The welded elbow carrier of a lifting arm hangs on two links, one above the other. This cross-wall takes the lower link's force to the carrier's sides. Datum: the upper pivot's axis in the carrier's middle plane; x outward, y left, z up, in mm.

- Side plates: inner faces at y = ±52.
- Top plate: underside at z = 56.
- Two lugs of the lower link, 12 thick, centred on y = ±29, end on this wall at x = 65, from z = −100 to −4.
- A floor plate meets its outer side at z = −42 to −32. A bearing housing begins at x = 97.
- The lower link's pin, in the lugs at x = 0, z = −78, pushes with 13.6 kN along x and up to 18 kN along z.
- A bundle of air tubes, 13 in diameter, must pass near y = 25 to 30, z = 33 to 37.
- 20 a year.

The lugs push on the wall 23 mm inside the side plates, so it bends like a short beam between them. Each lug brings 6.8 kN: 6.8 kN × 23 mm = 156 N m. Spread evenly over the 96 mm height of the lugs, a 15 mm plate carries that at about 43 MPa, without counting the floor plate behind it. But the pin lies 26 mm below the lugs' middle, so their lower ends press 1 + 6 × 26 / 96 = 2.6 times as hard, which makes about 114 MPa there. The force along z acts 65 mm in front of the wall and adds 9 kN × 65 mm = 585 N m at each lug. That loads the wall far harder at the lugs' upper and lower ends, and is to be tested.

The plate fills the frame: 104 mm wide between the sides, and from the top plate's underside down to z = −101, just past the lugs. All its edges or faces can then be welded to what they meet. S355 matches the rest of the carrier.

The tubes need a way through. A window of 34 × 38 mm with 10 mm corners lies to the left and wholly above z = 6, so it takes nothing from the wall behind the lugs.

It is a flat profile, laser-cut, welded in and painted with the carrier.

The part in CadQuery (millimetres):

```python
"""Carrier web. Here x is the carrier's y (left), y points inward from the wall's middle, which stands at the carrier's x = 72.5, and z is the carrier's z."""

import cadquery as cq

LUG_R = 22
LINK_GAP = 78
CARRIER_Y = 52
CARRIER_T = 10
CARRIER_TOP = 66
WEB_T = 15

web = (
    cq.Workplane("XZ")
    .moveTo(-CARRIER_Y, -LINK_GAP - LUG_R - 1)
    .lineTo(CARRIER_Y, -LINK_GAP - LUG_R - 1)
    .lineTo(CARRIER_Y, CARRIER_TOP - CARRIER_T)
    .lineTo(-CARRIER_Y, CARRIER_TOP - CARRIER_T)
    .close()
    .extrude(WEB_T / 2, both=True)
)

window = (
    cq.Workplane("XY")
    .box(42 - 8, 2 * WEB_T, 44 - 6)
    .edges("|Y")
    .fillet(10)
    .translate(((8 + 42) / 2, 0, (6 + 44) / 2))
)

result = web.cut(window)
```
